Inside a lathe tool spindle, six gripping segments rock on their feet to catch or free a tool's shank. This ring keeps the feet in place. Quantity: 400 a year.

All depths are from the spindle's front face.
- **Spindle:** tapped M30 x 0.75 from 30.5 to 34.3 mm, then 29.2 mm bore to a flat step at 35.5 mm with a 25 mm bore.
- **Segments:** their feet form a ring of 27 mm diameter, 2.25 mm thick, lying against the step with some play, and tilt by up to 7°. The claws in front measure 23.2 mm across.
- **Fitting:** from the front, after the segments, past a pin that leaves 30.6 mm diameter. The ring must not stand ahead of 30.5 mm, where the tool's socket ends.

Clamping with 35 kN on a 35° cone can push the feet forward with 35 / tan 35° - 35 = 15 kN in all. Expect 6,000 rpm and coolant.

The ring has to pass over the claws yet catch the feet behind them. Its 23.4 mm bore clears the 23.2 mm claws and overlaps the 27 mm feet by 1.8 mm all round.

Behind this lip a pocket of 27.3 mm diameter and 2.7 mm depth gives the feet 0.45 mm of play along the axis, so they can tilt without jamming. The ring bottoms on the spindle's step, so turning alone sets the pocket's depth.

The whole ring is 5 mm long and ends level with the socket's floor, so it is tightened by a slot, 3 mm wide and 1.2 mm deep, which leaves 1.1 mm of the 2.3 mm lip.

The feet's 15 kN shears the lip on about 190 mm², at 79 MPa. The wall between thread root and pocket is about 0.9 mm, thin for heat treatment, so I turn the ring from 42CrMo4 bar that is already toughened and mill only the slot.

The model, in build123d:

```python
"""Retainer ring, placed as in the spindle: z runs along its axis, rising toward the rear, and the spindle's front face lies at z = -59 (NOSE)."""

from build123d import *

NOSE = -59
SOCKET_DEEP = 30.5
FLOOR = NOSE + SOCKET_DEEP
TOOL_GROOVE = 24
FOOT_R = 13.5
CLAW_R = TOOL_GROOVE / 2 - 0.4
STEP = -23.5
LIP = -26.2
KEEPER_D = 30
KEEPER_SLOT = (3, 1.2)
BOTTOM = (Align.CENTER, Align.CENTER, Align.MIN)
KEEPER_OUT = [(KEEPER_D / 2 - 0.5, FLOOR), (KEEPER_D / 2, FLOOR + 0.5), (KEEPER_D / 2, STEP - 1.9), (KEEPER_D / 2 - 0.5, STEP - 1.4), (KEEPER_D / 2 - 0.5, STEP)]
KEEPER_IN = [(CLAW_R + 0.1, FLOOR), (CLAW_R + 0.1, LIP), (FOOT_R + 0.15, LIP), (FOOT_R + 0.15, STEP)]

with BuildPart() as ring:
    with BuildSketch(Plane.XZ):
        Polygon(*KEEPER_OUT, *KEEPER_IN[::-1], align=None)
    revolve(axis=Axis.Z)
    with Locations((0, 0, FLOOR)):
        Box(2 * KEEPER_D, *KEEPER_SLOT, align=BOTTOM, mode=Mode.SUBTRACT)

result = ring.part
```
